- Closes the far side of a vibrating-tray unit, so that fingers stay away from coils and wiring.
- Datum: middle of the lower edge of the opening.
- It lies against the ends of two cheeks, each 8 mm wide and 34 mm high, centred at x = ±86 mm.
- Each cheek end has M3 threads at heights 6 and 28 mm.
- A fixed floor plate lies at height 0 and reaches 8.5 mm past the cheeks' ends. The moving tray starts at height 41 and travels 2 mm down.
- No load but a hand's push; vibration from the unit.
- Dry room, 120 a year.

A flat cover with four screws is enough, so this is a laser-cut blank of 1.5 mm 5052 sheet without bends.

It is 180 mm wide, flush with the cheeks' outer faces. Its height is 33.4 mm: 0.3 mm short of the floor plate below and of the cheeks' tops above. It therefore cannot rest on the floor plate and buzz, and it stays well under the moving tray.

The holes are 3.4 mm for M3, which takes up the scatter between two separate cheeks. They stand 4 mm from the side edges, leaving 2.3 mm of metal. The corners are rounded by 1 mm.

CAD program (build123d, mm):

```python
"""Feeder back, drawn lying flat: y is the height above the datum, and z = 0 is the face against the cheeks."""

from build123d import *

CLEAR = {2.5: 2.9, 3: 3.4, 4: 4.5, 5: 5.5, 6: 6.6, 8: 9}  # clearance holes
TRAY_W = 180
CHEEK_T, CHEEK_H, PANEL_T = 8, 34, 1.5
CHEEK_X = (TRAY_W - CHEEK_T) / 2
PANEL_SCREWS = (6, 28)


def both_sides(x, ys):
    return [(s * x, y) for s in (-1, 1) for y in ys]


with BuildPart() as panel:
    with BuildSketch():
        with Locations((0, CHEEK_H / 2)):
            RectangleRounded(TRAY_W, CHEEK_H - 0.6, 1)
        with Locations(*both_sides(CHEEK_X, PANEL_SCREWS)):
            Circle(CLEAR[3] / 2, mode=Mode.SUBTRACT)
    extrude(amount=PANEL_T)

result = panel.part
```
